When a tile lane runs low, the last tiles have no others behind to push them home. One of these loose parts follows the tiles down each lane.

- Lane: 10.6 mm wide, open on top, sloping at 30°. The last tile, 1 g of glass and 4 mm thick, must be pushed along a level seat at the bottom.
- A fixed cover, 1 mm thick, lies over the lane's lower end, 5.5 mm above its floor. With the part against the seated tile, the cover's rear edge is 43.2 mm behind the part's front end and 5.6 mm above its underside.
- Once that tile is gone, the part may slide only about 1 mm further.
- Fingers must lift it out for refilling.
- No springs or power. 1,280 a year.

Only weight can push here, so the part is steel: a strip of 2 mm 304, cut by laser, bent once and tumbled so that it slides. It weighs 6.5 g. With its nose on the level seat, its heel on the slope and a friction of 0.2, about a tenth of that weight is left as push: 0.006 N, three times what a 1 g tile needs on the level.

The strip is 10 mm wide and runs in the lane with 0.3 mm a side. Its front 30 mm narrow to 6 mm and push at the middle of the tile's edge. At 2 mm thick it passes easily under the cover.

The rear end turns up to 10 mm. This tail does two jobs. Its front face is 44 mm behind the nose, so it meets the cover's edge just under 1 mm after the last tile has gone. It also stands about 3 mm above the cover, where fingers can take it.

CAD program (build123d, mm):

```python
"""Lane pusher. It slides behind the tiles and seats the last ones. Its tail is its grip, and stops it on the cover just after the last tile has gone."""

from build123d import *

TILE = 10
PUSHER_T, PUSHER_L, PUSHER_NOSE_W, PUSHER_NOSE, PUSHER_TAIL = 2, 45, 6, 30, 10
CUT = Mode.SUBTRACT
BOTH = (-1, 1)


def block(xs, ys, zs, mode=Mode.ADD):
    with Locations(tuple(sum(span) / 2 for span in (xs, ys, zs))):
        Box(*(abs(b - a) for a, b in (xs, ys, zs)), mode=mode)


def bent(points, t, plane, span):
    """Sheet of thickness t along a middle line, bent at an inner radius of t, from span[0] to span[1] off the plane."""
    with BuildSketch(plane.offset(span[0])) as section:
        with BuildLine():
            FilletPolyline(*points, radius=1.5 * t)
        trace(line_width=t)
    extrude(section.sketch, span[1] - span[0], dir=plane.z_dir)


with BuildPart() as pusher:
    bent([(0, PUSHER_T / 2), (PUSHER_L, PUSHER_T / 2), (PUSHER_L, PUSHER_TAIL)], PUSHER_T, Plane.YZ, (-TILE / 2, TILE / 2))
    for k in BOTH:
        block((k * PUSHER_NOSE_W / 2, k * TILE), (0, PUSHER_NOSE), (0, PUSHER_T), CUT)

result = pusher.part
```
